The turntable carries a robot arm on its waist reducer and houses the shoulder motor. From the reducer's output face (z up, front −x), it mates with an 85 mm spigot, twelve M4 threads on 74 mm, the first at 15°, and a 3.2 mm pin hole at 30° on that circle; two cheeks at y = ±74, reaching down to z = 11, each with four M6 at x = ±59, z = 36 and 61, and 5 mm dowels midway; a hood at z = 70, on four M4 screws at x = −39 and 52, y = ±40; a 60 mm square motor along y at x = 8, z = 51.4; the pedestal's rim, 211 to 222 mm across, at z = −12; and a 14 mm stop pin at x = 93, up to z = 3.5, to be met at ±172°. Cables loop round the reducer, are held under the floor by two clips on M4 screws at radius 54, 31° either side of the front, rise between them in front at radius 68 and leave through the cheek at y = 74; loads are 255 N m of tilt, 233 N m of torque and, at the stop pin, a blow of 43 J over 16 mm, in grinding dust, for 300 a year.

A cored sand casting in A356 gives the motor chamber and the cable space below it in one piece. The tilt enters at the hub, so the 8 mm floor is thickened to 12 mm out to 100 mm across, tapers off by 132 mm, and meets the hub in an R3 fillet. Counterbores leave 10 mm under the twelve screw heads.

Two flats at ±74 mm take the cheeks. Behind them the wall is only 4 mm, so columns 19 mm deep hold the M6 threads and dowels. The flats end at z = 10.5, 0.5 mm below the cheeks.

The top is slotted from x = −28 to 42, because the motor stands above z = 70. A 12 mm wide lug in front meets the stop pin. The foot ends at z = −11, 1 mm above the pedestal, with a groove for a face seal. A 22 × 56 mm slot passes the cables, and a short inner wall guides them.

The model, in CadQuery:

```python
"""Turntable."""

import math
import cadquery as cq

WALL = 4
STOCK = 2  # on machined faces
DRAFT = 1
BOSS_DRAFT = 2
EDGE = 3  # round on cast edges and pocket floors
LEAD_IN = 0.5
PRESS = 0.02
PITCH = {4: 0.7, 6: 1}
CLEAR = {4: 4.5}
SPOT_FACE = {4: 8}
DOWEL, DOWEL_LONG, INDEX_PIN, INDEX_DEEP = 5, 14, 3, 4  # dowels between castings; pins that clock the reducers
WAIST_UNIT = dict(out=85, out_circle=74, out_count=12, out_screw=4, out_wall=10, out_ring=(64, 1.5))
WAIST_STOP = dict(radius=93, pin=14, lug=12)
FACE_SEALS = {"J1": dict(inner=209, outer=217, deep=3.5)}
FOOT = 246
NECK = 223
LOOP_RADIUS = 68
LOOP_SLOT = (22, 56)
LOOP_CLIP_ANGLE = 31
TABLE_PROFILE = [(110.5, -11), (106.5, 47), (96.5, 70)]  # radius, level
TABLE_FOOT, TABLE_TOP = TABLE_PROFILE[0][1], TABLE_PROFILE[-1][1]
TABLE_HALF, TABLE_LEDGE = 74, 10.5
TABLE_CEILING, TABLE_FLOOR, TABLE_ROOF, TABLE_PILOT, TABLE_SKIRT, WAIST_TURN = 5, 13, 65.5, 3, 205, 15
TABLE_PAD = dict(high=4, flat=100, foot=132)  # thickens the floor round the hub, where it carries the whole arm's tilt
TABLE_DRUM, TABLE_DRUM_LOW, TABLE_DRUM_GAP = 122, -9, 80  # the inner wall of the loops' upper runs, open in front at their clips
TABLE_SLOT, TABLE_WINDOW, DRIVER_NOTCH = (-28, 42), (-50, 18, 42, 62), (-41, 32)
CHEEK_BOLT_X = 59
CHEEK_BOLT_HIGH = (36, 61)
HOOD_SCREWS = (-39, 52, 40)
ZERO_MARK = 4
CLIP_FOOT = 6.5
CLIP_SMALL = 15


def tan(angle):
    return math.tan(math.radians(angle))


def polar(radius, angle):
    return radius * math.cos(math.radians(angle)), radius * math.sin(math.radians(angle))


def turned(section):
    """A section of (radius, z) points, revolved about z."""
    return cq.Workplane("XZ").polyline(section).close().revolve(360, (0, 0, 0), (0, 1, 0))


def boss(d, base, tip, draft=BOSS_DRAFT):
    """A round boss that is d across at its tip."""
    foot = d / 2 + abs(tip - base) * tan(draft)
    return turned([(0, base), (foot, base), (d / 2, tip), (0, tip)])


def at_spots(face, spots, tool):
    """The tool at each spot of a face."""
    shape = tool.val()
    return face.pushPoints(spots).eachpoint(lambda loc: shape.moved(loc), True)


def reamed(face, spots, d, deep, point_angle=140):
    """H7 holes; the drill goes 1 deeper."""
    drill = round(d - 0.2, 1) / 2
    point = drill / tan(point_angle / 2)
    return at_spots(face, spots, turned([(0, 0), (d / 2, 0), (d / 2, -deep), (drill, -deep), (drill, -deep - 1), (0, -deep - 1 - point)]))


def tapped(face, spots, size, deep):
    """Threads to this depth; the drill goes two pitches deeper."""
    core, drilled = (size - PITCH[size]) / 2, deep + 2 * PITCH[size]
    return at_spots(face, spots, turned([(0, 0), (size / 2, 0), (size / 2, -deep), (core, -deep), (core, -drilled), (0, -drilled - core * tan(20))]))


def from_below(level):
    """A workplane that looks down; its y runs the other way."""
    return cq.Workplane(cq.Plane((0, 0, level), (1, 0, 0), (0, 0, -1)))


LOOP_CLIP_SPOTS = [polar(LOOP_RADIUS - CLIP_SMALL / 2 - CLIP_FOOT, 180 + way * LOOP_CLIP_ANGLE) for way in (1, -1)]
CHEEK_BOLT_SPOTS = [(way * CHEEK_BOLT_X, high) for high in CHEEK_BOLT_HIGH for way in (-1, 1)]
CHEEK_DOWEL_SPOTS = [(way * CHEEK_BOLT_X, sum(CHEEK_BOLT_HIGH) / 2) for way in (-1, 1)]
HOOD_SCREW_SPOTS = [(x, way * HOOD_SCREWS[2]) for x in HOOD_SCREWS[:2] for way in (1, -1)]


def table_cone(wall, low, high):
    (r0, z0), (r1, z1), (r2, z2) = TABLE_PROFILE

    def radius(z):
        return r1 - wall + (z - z1) * ((r0 - r1) / (z0 - z1) if z < z1 else (r2 - r1) / (z2 - z1))

    return turned([(0, low), *((radius(z), z) for z in (low, z1, high)), (0, high)])


def make_under():
    """The core of the cable well's ceiling."""
    unit, low = WAIST_UNIT, TABLE_FOOT - STOCK - 1
    hub = boss(unit["out"] + 2 * WALL, TABLE_CEILING + 1, -TABLE_PILOT - STOCK)
    lug_end = WAIST_STOP["radius"] - WAIST_STOP["pin"] / 2 - 2
    lug = (
        cq.Workplane("XY", origin=(-(NECK + lug_end) / 2, 0, low))
        .rect(NECK - lug_end, WAIST_STOP["lug"])
        .extrude(TABLE_CEILING + 1 - low)
        .edges("|Z")
        .fillet(2)
    )
    gap = (
        cq.Workplane("XY", origin=(-NECK / 2, 0, low))
        .rect(NECK, TABLE_DRUM_GAP)
        .extrude(TABLE_CEILING + 2 - low, taper=DRAFT)
    )
    drum = (
        boss(TABLE_DRUM, TABLE_CEILING + 1, TABLE_DRUM_LOW, DRAFT)
        .cut(boss(TABLE_DRUM - 2 * WALL, low, TABLE_CEILING + 2, DRAFT))
        .cut(gap)
    )
    centre = boss(unit["out_ring"][0] - 2 * WALL, low, TABLE_CEILING + TABLE_PAD["high"]).faces(">Z").edges().fillet(2)
    return (
        boss(TABLE_SKIRT, low, TABLE_CEILING, DRAFT)
        .faces(">Z").edges().fillet(2)
        .cut(hub)
        .faces(">Z").edges(cq.selectors.RadiusNthSelector(0)).fillet(EDGE)
        .cut(lug)
        .cut(drum)
        .union(centre)
    )


def make_chamber():
    """The core of the motor's chamber."""
    pad = TABLE_FLOOR + TABLE_PAD["high"]
    chamber = (
        table_cone(WALL, TABLE_FLOOR, TABLE_ROOF)
        .intersect(cq.Workplane("XY").box(FOOT, 2 * (TABLE_HALF - WALL), FOOT))
        .cut(turned([(0, TABLE_FLOOR), (TABLE_PAD["foot"] / 2, TABLE_FLOOR), (TABLE_PAD["flat"] / 2, pad), (0, pad)]))
    )
    low, high = CHEEK_BOLT_HIGH[0] - 8, TABLE_TOP + 5
    outline = cq.Sketch().rect(high - low, 15).vertices().fillet(6)
    for x, _ in CHEEK_DOWEL_SPOTS:
        rib = (
            cq.Workplane("ZX", origin=(x, -TABLE_HALF, (low + high) / 2))
            .placeSketch(outline)
            .extrude(19, taper=DRAFT)
            .faces(">Y").edges().fillet(2)
        )
        chamber = chamber.cut(rib).cut(rib.mirror("XZ"))
    clip_boss = boss(12, TABLE_FLOOR - 1, TABLE_FLOOR + 4).faces(">Z").edges().fillet(2)
    hood_boss = boss(10, TABLE_TOP, TABLE_ROOF - 2.5).faces("<Z").edges().fillet(1)
    chamber = chamber.cut(at_spots(cq.Workplane("XY"), LOOP_CLIP_SPOTS, clip_boss))
    return chamber.cut(at_spots(cq.Workplane("XY"), HOOD_SCREW_SPOTS, hood_boss))


def make_turntable():
    unit, seal, pad = WAIST_UNIT, FACE_SEALS["J1"], TABLE_FLOOR + TABLE_PAD["high"]
    cheeks = (
        cq.Workplane("XY", origin=(0, 0, TABLE_LEDGE))
        .pushPoints([(0, way * (TABLE_HALF + 50)) for way in (-1, 1)])
        .rect(FOOT, 100)
        .extrude(TABLE_TOP)
    )
    table = table_cone(0, TABLE_FOOT, TABLE_TOP).cut(cheeks).cut(make_under()).cut(make_chamber())

    foot = cq.Workplane("XY", origin=(0, 0, TABLE_FOOT))
    table = table.cut(foot.circle(seal["outer"] / 2).circle(seal["inner"] / 2).extrude(seal["deep"]))
    r = unit["out"] / 2
    recess = r + 1.5 * WALL
    table = table.cut(turned([
        (0, TABLE_FOOT), (recess, TABLE_FOOT), (recess, -TABLE_PILOT),
        (r + LEAD_IN, -TABLE_PILOT), (r, -TABLE_PILOT + LEAD_IN), (r, 0), (0, 0),
    ]))
    loop_slot = (
        cq.Workplane("XY", origin=(-LOOP_RADIUS + 1, 0, TABLE_CEILING))
        .rect(*LOOP_SLOT)
        .extrude(TABLE_FLOOR + 5 - TABLE_CEILING)
        .edges("|Z")
        .fillet(10)
    )
    table = table.cut(loop_slot)
    # marks for the waist's zero: the rear notch pairs with one in the pedestal's rim, the front one with a gauge held on the pedestal's front
    mark = TABLE_PROFILE[0][0] - 0.8 + ZERO_MARK / 2
    table = table.cut(
        cq.Workplane("XY", origin=(0, 0, TABLE_FOOT)).pushPoints([(mark, 0), (-mark, 0)]).circle(ZERO_MARK / 2).extrude(8)
    )
    table = table.cut(tapped(from_below(TABLE_CEILING), LOOP_CLIP_SPOTS, 4, 8))

    # The pin that clocks a reducer stands between two of its screws.
    index_spot = polar(unit["out_circle"] / 2, -(WAIST_TURN + 180 / unit["out_count"]))
    table = table.cut(reamed(from_below(0), [index_spot], INDEX_PIN - PRESS, INDEX_DEEP))
    table = table.cut(
        cq.Workplane("XY")
        .polarArray(unit["out_circle"] / 2, WAIST_TURN, 360, unit["out_count"])
        .circle(CLEAR[unit["out_screw"]] / 2)
        .extrude(pad)
    )
    table = table.cut(
        cq.Workplane("XY", origin=(0, 0, unit["out_wall"]))
        .polarArray(unit["out_circle"] / 2, WAIST_TURN, 360, unit["out_count"])
        .circle(SPOT_FACE[unit["out_screw"]] / 2)
        .extrude(pad + 1 - unit["out_wall"])
    )

    u0, v0, u1, v1 = TABLE_WINDOW
    top_slot = (
        cq.Workplane("XY", origin=(sum(TABLE_SLOT) / 2, 0, v1 - 8))
        .rect(TABLE_SLOT[1] - TABLE_SLOT[0], 2 * (TABLE_HALF + 14))
        .extrude(TABLE_TOP - v1 + 8)
    )
    driver_notch = (
        cq.Workplane("XY", origin=(DRIVER_NOTCH[0] / 2, 0, TABLE_ROOF - 1))
        .rect(-DRIVER_NOTCH[0], 2 * DRIVER_NOTCH[1])
        .extrude(TABLE_TOP - TABLE_ROOF + 1)
        .edges("|Z")
        .fillet(9)
    )
    windows = (
        cq.Workplane("XZ", origin=((u0 + u1) / 2, TABLE_HALF, (v0 + v1) / 2))
        .rect(u1 - u0, v1 - v0)
        .extrude(2 * TABLE_HALF)
        .edges("|Y")
        .fillet(8)
    )
    table = table.cut(top_slot).cut(driver_notch).cut(windows)
    table = table.cut(tapped(cq.Workplane("XY", origin=(0, 0, TABLE_TOP)), HOOD_SCREW_SPOTS, 4, TABLE_TOP - TABLE_ROOF + 4))

    for way in (-1, 1):
        cheek = cq.Workplane(cq.Plane((0, way * TABLE_HALF, 0), (-way, 0, 0), (0, way, 0)))
        table = table.cut(tapped(cheek, CHEEK_BOLT_SPOTS, 6, 14))
        table = table.cut(reamed(cheek, CHEEK_DOWEL_SPOTS, DOWEL - PRESS, DOWEL_LONG / 2))
    return table


result = make_turntable()
```
